This cover guides a graphics card's fan air into its heat sink, carries the fan motor and is the card's visible face.

Datum: fan axis; x toward the contact edge, y away from the bracket, z from the board's face.
- Sink x ±47.5, y ±57, top z 18.35. Screws of 2.2 mm rise 5.5 mm from it at (43.8, 34.2), (−32.2, 41.8), (−39.8, −34.2), (36.2, −41.8).
- Impeller: blades 89 mm across, from z 25.1; hub 31 mm across, z 24 to 34.
- Motor: 31 mm cup; three ears 7 wide, 1.2 thick, to radius 28.5, undersides z 21.76, at 33.5°, 153.5°, 273.5°; 1.6 mm screws at radius 24.3, 2.8 deep.
- Four 1 mm wires leave at 213.5°, just above the sink.
- Board parts reach z 9.6, the power socket's catch z 11; power plug at −x, y 66, 22 wide, to z 15.
- Bracket vents at y −86, z 10 to 33.
- Room: x −60 to 56, y −85.7 to 98, z 34.8.
- 60 N toward +x, anywhere along the −x side.
- 200,000 a year.

At this volume, a visible cover with posts, duct and motor arms in one piece means injection moulding. Flame-retardant PC-ABS is tough and takes a texture. Side walls are 1.8 mm with 1° of draft.

The duct's bore is 92.5 to 93 mm, which leaves the blades about 1.8 mm. Its lip ends 0.3 mm above the sink, so little air slips past the fins, and a 7 mm notch passes the wires. The three arms lie wholly under the opening, so the mould forms them in a straight pull. Each has a sunk seat for an ear and a boss for its screw.

Four posts stand on the sink. An end push puts about 36 N on the worst one: 36 × 13.3 / 13 = 37 MPa at its root, below the roughly 55 MPa yield.

The skirt stops at z 11, above all the board's parts but the power socket's catch, and lets the air out. It is notched for the power plug and toward the bracket's vents. A sunk chequered panel, corner triangles and diagonal ribs break up the face.

CAD program (FreeCAD, mm):

```python
"""Shroud. The origin is on the fan's axis, 6.04 mm below the board's face: z here is the brief's z plus 6.04."""

import FreeCAD as App
import Part
from FreeCAD import Vector
from math import cos, degrees, radians, sin, tan

BRACKET_Z = 3.2
FACE_Z = BRACKET_Z + 2.84
GPU_X = 2  # the processor and the sink's core lie off the fan's axis, toward the contact edge
GPU_H = 1.4
DIE_H = 0.8
PASTE_T = 0.05
POWER_Y = 66
SEAT_Z = FACE_Z + GPU_H + DIE_H + PASTE_T
SEAT_H = 0.4
SINK_Z, SINK_H = SEAT_Z - SEAT_H, 16.5
SINK_TOP = SINK_Z + SINK_H
STEM_R = 26.5
TWIST = 0.45
COMB_ANGLE = 50
COMB_PITCH = 3.45
POST_R = 54
POST_ANGLE = COMB_ANGLE + COMB_PITCH / 2
TOP_Z, WALL, DRAFT, RELIEF_H = 40.5, 1.8, 1, 1
SKIRT_Z = 17
LOW_Z = TOP_Z - RELIEF_H
LEFT, RIGHT, NEAR, FAR = -53.4, 52.8, -84.9, 80.9
SLANT = 41.5
FRAME_CUTS = -106.5, 72.8  # where the frame's two slanted edges cross x = 0
FIELD_X, FIELD_FAR, CREASE_X, CREASE_DROP = (-51.7, 50.6), 79.9, (-45.3, 44.3), 3.5
LEDGE_X, LEDGE_DROP, BEVEL_X = -49.6, 1.5, 48.6
RIB_W, RIB_OUT = 1.2, 1.2
RIB_Y = [77.4 + 5.25 * k for k in range(8)] + [-110.8 - 4.5 * k for k in range(3)]  # where they cross x = 0
PANEL = (-47.6, 62), (-32.6, 77), (-7.2, 77), (45.2, 30.4), (45.2, -57), (21, -81), (-21, -81), (-47.6, -58.3)
PANEL_R, CHECK, CHECK_DEPTH = 3, 2.1, (0.05, 0.4)
TRIANGLES = ((-47.6, 77), (-47.6, 64.5), (-35, 77)), ((44.5, -81), (44.5, -60), (23.5, -81))
OPENING_R, DUCT_Z = 46.5, SINK_TOP + 0.3
ARM_ANGLE, ARM_R, ARM_W, ARM_Z, ARM_TOP = 33.5, 16.5, (9.5, 13), 26.5, 29
EAR_W, EAR_R, EAR_T, FIXING_R = 7, 28.5, 1.2, 24.3
BOSS_D = 3.8
FAN_PILOT = 1.3
POST_D = 4.8
POST_PILOT = 1.85
BASE_T = 1.2
LEAD_ARM_W = 9.4
LEAD_W = LEAD_ARM_W - 2 * BASE_T
LEAD_ANGLE = ARM_ANGLE + 180
X, Y, Z = Vector(1, 0, 0), Vector(0, 1, 0), Vector(0, 0, 1)


def polar(r, angle):
    return Vector(r * cos(radians(angle)), r * sin(radians(angle)), 0)


def on_fin(r, angle):
    """The point at radius r on the fin that leaves the sink's core at this angle."""
    return polar(r, angle - TWIST * max(r - STEM_R, 0))


def slant_x(y, crossing):
    return (crossing - y) / tan(radians(SLANT))


def slant_y(x, crossing):
    return crossing - x * tan(radians(SLANT))


POSTS = [Vector(GPU_X, 0, 0) + on_fin(POST_R, POST_ANGLE + 90 * k) for k in range(4)]
FRAME_PLAN = (LEFT, FAR), (LEFT, slant_y(LEFT, FRAME_CUTS[0])), (slant_x(NEAR, FRAME_CUTS[0]), NEAR), (RIGHT, NEAR), (RIGHT, slant_y(RIGHT, FRAME_CUTS[1])), (slant_x(FAR, FRAME_CUTS[1]), FAR)
FIELD_PLAN = (FIELD_X[0], FIELD_FAR), (FIELD_X[0], NEAR + 5.5), (CREASE_X[0], NEAR), (FIELD_X[1], NEAR), (FIELD_X[1], FIELD_FAR - 5.5), (CREASE_X[1], FIELD_FAR)
RIB_PLAN = (FIELD_X[0] - RIB_OUT, FIELD_FAR), (FIELD_X[0] - RIB_OUT, NEAR), (FIELD_X[1] + RIB_OUT, NEAR), (FIELD_X[1] + RIB_OUT, FIELD_FAR)
FRAME_ROOF = (RIGHT, TOP_Z - CREASE_DROP), (BEVEL_X, TOP_Z), (LEDGE_X, TOP_Z), (LEDGE_X - LEDGE_DROP, TOP_Z - LEDGE_DROP), (LEFT, TOP_Z - LEDGE_DROP)
FIELD_ROOF = (FIELD_X[1] + 2, LOW_Z - CREASE_DROP - 1), (CREASE_X[1], LOW_Z), (CREASE_X[0], LOW_Z), (FIELD_X[0] - 2, LOW_Z - CREASE_DROP - 1)


def face(points):
    return Part.Face(Part.makePolygon(points + [points[0]]))


def shrink(plan, distance, z):
    """The corners of a convex outline whose sides all move inward by this distance, at height z."""
    corners = [Vector(x, y, z) for x, y in plan]
    moved = []
    for i, corner in enumerate(corners):
        u = (corner - corners[i - 1]).normalize()
        v = (corners[(i + 1) % len(corners)] - corner).normalize()
        moved.append(corner + (v - u) * (distance / u.cross(v).Length))
    return moved


def drafted(plan, z, height, taper, inset=0):
    """A block on a convex outline that narrows away from z; a negative height goes down."""
    start = shrink(plan, inset, z)
    end = shrink(plan, inset + abs(height) * tan(radians(taper)), z + height)
    sides = [face([start[i - 1], start[i], end[i], end[i - 1]]) for i in range(len(start))]
    block = Part.Solid(Part.Shell([face(start), face(end)] + sides))
    if block.Volume < 0:
        block.reverse()
    return block


def hood(plan, roof, inset=0, lift=0):
    """A drafted block that stands on the skirt's edge: an outline in plan, under a roof line across the card."""
    block = drafted(plan, SKIRT_Z, TOP_Z - SKIRT_Z + 1, DRAFT, inset)
    outline = [(x, z + lift) for x, z in roof] + [(roof[-1][0], 0), (roof[0][0], 0)]
    section = face([Vector(x, 100, z) for x, z in outline]).extrude(Y * -200)
    return block.common(section)


def window(origin, across, outward, width, height):
    top = width / 2 - height / tan(radians(80))
    outline = (-width / 2, 0), (width / 2, 0), (top, height), (-top, height)
    return face([origin + across * s + Z * t for s, t in outline]).extrude(outward * 10)


def shroud_windows():
    """The notches in the skirt for the power plug and toward the bracket's vents"""
    power = window(Vector(LEFT - 5, POWER_Y, SKIRT_Z), Y, X, 24, 6)
    vents = window(Vector(10, NEAR + 5, SKIRT_Z), X, Y * -1, 68, 18)
    return [power, vents]


def sunk_panel(taper):
    """The panel's recess: a sloped edge that runs along the sides and turns round the corners"""
    down = Z * -RELIEF_H
    foot_r = PANEL_R - RELIEF_H * tan(radians(taper))
    centres = shrink(PANEL, PANEL_R, TOP_Z)
    pieces = []
    for i, centre in enumerate(centres):
        before = centre - centres[i - 1]
        along = centres[(i + 1) % len(centres)] - centre
        out = Vector(-along.y, along.x, 0).normalize()
        section = face([centre, centre + out * PANEL_R, centre + down + out * foot_r, centre + down])
        pieces.append(section.extrude(along))
        pieces.append(section.revolve(centre, Z, degrees(before.getAngle(along))))
    return face(centres).extrude(down).multiFuse(pieces).removeSplitter()


def chequer():
    outline = [(k * CHECK, LOW_Z - CHECK_DEPTH[k % 2]) for k in range(-40, 41)] + [(40 * CHECK, TOP_Z), (-40 * CHECK, TOP_Z)]
    column = face([Vector(-CHECK / 2, y, z) for y, z in outline]).extrude(X * CHECK)
    border = (
        face(shrink(PANEL, 1.6, LOW_Z - RELIEF_H / 2)).extrude(Z * RELIEF_H)
        .cut(Part.makeCylinder(OPENING_R + 0.5, 2 * RELIEF_H, Vector(0, 0, LOW_Z - RELIEF_H)))
    )
    return [column.translated(Vector(k * CHECK, k % 2 * CHECK, 0)).common(border) for k in range(-21, 21)]


ceiling = LOW_Z - WALL
rib_h = TOP_Z + 1 - SKIRT_Z
rib_foot = RIB_W / 2 + rib_h * tan(radians(DRAFT / 2))
rib = face([
    Vector(-100, -RIB_W / 2, TOP_Z + 1),
    Vector(-100, RIB_W / 2, TOP_Z + 1),
    Vector(-100, rib_foot, SKIRT_Z),
    Vector(-100, -rib_foot, SKIRT_Z),
]).extrude(X * 200)
rib_hood = hood(RIB_PLAN, FIELD_ROOF, lift=RELIEF_H)
ribs = [
    rib.translated(Vector(0, y * cos(radians(SLANT)), 0)).rotated(Vector(), Z, -SLANT).common(rib_hood)
    for y in RIB_Y
]
shroud = (
    hood(FRAME_PLAN, FRAME_ROOF)
    .fuse(hood(FIELD_PLAN, FIELD_ROOF))
    .removeSplitter()
    .multiFuse(ribs)
    .removeSplitter()
    .cut(hood(FRAME_PLAN, FRAME_ROOF, WALL, ceiling - TOP_Z))
    .cut(hood(FIELD_PLAN, FIELD_ROOF, WALL, -WALL))
    .cut(shroud_windows())
    .removeSplitter()
)

# Sunk panel and corner triangles
shroud = shroud.cut(sunk_panel(40))
for corners in TRIANGLES:
    shroud = shroud.cut(drafted(corners, TOP_Z, -RELIEF_H / 2, 40))

# Duct round the fan; its lip comes down to the fins, with a notch for the lead
lip = Part.makeCylinder(OPENING_R + 1.3, ARM_Z - DUCT_Z, Vector(0, 0, DUCT_Z)).cut(
    Part.makeCylinder(OPENING_R - 0.25, ARM_Z - DUCT_Z, Vector(0, 0, DUCT_Z))
)
notch = Part.makeBox(5, LEAD_W, ARM_Z - DUCT_Z, Vector(OPENING_R - 2.5, -LEAD_W / 2, DUCT_Z))
notch = notch.rotated(Vector(), Z, LEAD_ANGLE)
shroud = (
    shroud.fuse(Part.makeCone(OPENING_R + 1.3, OPENING_R + 1.5, LOW_Z - ARM_Z - 1, Vector(0, 0, ARM_Z)))
    .cut(Part.makeCone(OPENING_R - 0.25, OPENING_R, TOP_Z - ARM_Z, Vector(0, 0, ARM_Z)))
    .fuse(lip.cut(notch))
)

# Three arms, each with a seat and a boss for an ear of the motor base
seat = Part.makeBox(EAR_R + 0.4, EAR_W + 0.4, EAR_T, Vector(-0.2, -EAR_W / 2 - 0.2, ARM_TOP - EAR_T))
seat = seat.makeFillet(1.2, [edge for edge in seat.Edges if edge.BoundBox.ZLength > EAR_T / 2])
fixing = Vector(FIXING_R, 0, SINK_TOP)
arm = (
    face([
        Vector(ARM_R, -ARM_W[0] / 2, ARM_Z),
        Vector(ARM_R + 32, -ARM_W[1] / 2, ARM_Z),
        Vector(ARM_R + 32, ARM_W[1] / 2, ARM_Z),
        Vector(ARM_R, ARM_W[0] / 2, ARM_Z),
    ])
    .extrude(Z * (ARM_TOP - ARM_Z))
    .common(Part.makeCylinder(OPENING_R + 0.5, ARM_TOP - ARM_Z, Vector(0, 0, ARM_Z)))
    .cut(seat)
    .fuse(Part.makeCylinder(BOSS_D / 2, ARM_Z - SINK_TOP, fixing))
    .cut(Part.makeCylinder(FAN_PILOT / 2, ARM_TOP - SINK_TOP, fixing))
    .removeSplitter()
)
for k in range(3):
    shroud = shroud.fuse(arm.rotated(Vector(), Z, ARM_ANGLE + 120 * k))

# Four posts that stand on the sink's eyes
for post in POSTS:
    foot = Vector(post.x, post.y, SINK_TOP)
    shroud = shroud.fuse(
        Part.makeCone(POST_D / 2, POST_D / 2 + 0.15, ceiling - SINK_TOP + 0.5, foot)
    ).cut(
        Part.makeCone(POST_PILOT / 2, POST_PILOT / 2 - 0.12, ceiling - SINK_TOP - 1, foot)
    )

shroud = shroud.removeSplitter().cut(chequer()).removeSplitter()

result = shroud
Part.show(result)
```
